At the rear of an aluminium spindle housing, this part must hold two bearings' outer rings against a shoulder with 12 kN, cold or 30 K warmer, and carry a 68 x 80 x 8 lip seal that runs on a turning 68 mm pulley hub. Taking the housing's rear face as datum, the 90 mm bore holds the rear ring's face 9 mm inside, six M5 threads lie on radius 51 from 0 degrees, and the pulley's rim begins 14 mm behind. A belt guard's sheet lies against this part's rear, 5.5 mm behind the datum, held by four M4 screws on radius 51 at 30, 150, 210 and 330 degrees; dust is constant, and 400 are made a year.

The clamp force must reach the ring and not the housing. The spigot is therefore 9.5 mm long for a ring 9 mm deep, which leaves the 5 mm flange 0.5 mm clear of the housing. Small differences in ring width then do not matter, and spring washers under the screws can follow the housing as it warms.

C45 is turned, then drilled and tapped. The spigot is 89.88 mm across, loose in the 90 mm bore, because it only pushes. Between it and the 80 mm seal seat is a ring of about 1,320 mm², so 12 kN presses it with only 9 MPa.

The seal goes in from the front against a 4 mm wall with a 69 mm hole, 0.5 mm clear of the hub all round. Six 5.5 mm holes take the clamp screws. Four M4 threads lie midway between them, so the guard has screws of its own.

The flange is 115 mm across to carry the clamp screws' spring washers. These are 11 mm across and bear on their rims, which reach radius 56.5. The chamfered rear face of a 112 mm flange would be flat only to 55.5, 1 mm short; this one is flat to radius 57 and still within the housing's 116 mm width.

The model, in CadQuery:

```python
"""Bearing cap. Z runs forward, into the housing, from the cap's rear face, which lies 5.5 mm behind the housing's."""

from math import cos, radians, sin
import cadquery as cq

CLEAR = {3: 3.4, 4: 4.5, 5: 5.5, 6: 6.6, 8: 9, 10: 11}
LEAD = 0.5  # lead-in chamfer


def polar(r, angle):
    return r * cos(radians(angle)), r * sin(radians(angle))


def circle_of(count, r, first=0):
    return [polar(r, first + 360 * k / count) for k in range(count)]


BEARING_D = 90
NECK_D = 68
SEAL_D = 80
SEAL_Z = 4
CAP_D = 115  # flat to radius 57, so that the clamp screws' 11 mm spring washers bear all round
CAP_T = 5
CAP_SPIGOT = 9.5
CAP_PLAY = 0.12
CAP_HOLES = circle_of(6, 51)
CAP_GUARD_HOLES = [polar(51, a) for a in (30, 150, 210, 330)]

cap = (
    cq.Workplane("XY")
    .circle(CAP_D / 2)
    .extrude(CAP_T)
    .faces(">Z")
    .workplane()
    .circle((BEARING_D - CAP_PLAY) / 2)
    .extrude(CAP_SPIGOT)
    .faces(">Z")
    .workplane()
    .hole(SEAL_D, CAP_T + CAP_SPIGOT - SEAL_Z)
    .faces("<Z")
    .workplane()
    .hole(NECK_D + 1)
    .faces("<Z or >Z")
    .edges()
    .chamfer(LEAD)
)

flange = cq.Workplane("XY", origin=(0, 0, CAP_T))
cap = cap.copyWorkplane(flange).pushPoints(CAP_HOLES).hole(CLEAR[5])
cap = cap.copyWorkplane(flange).pushPoints(CAP_GUARD_HOLES).hole(4)

result = cap
```
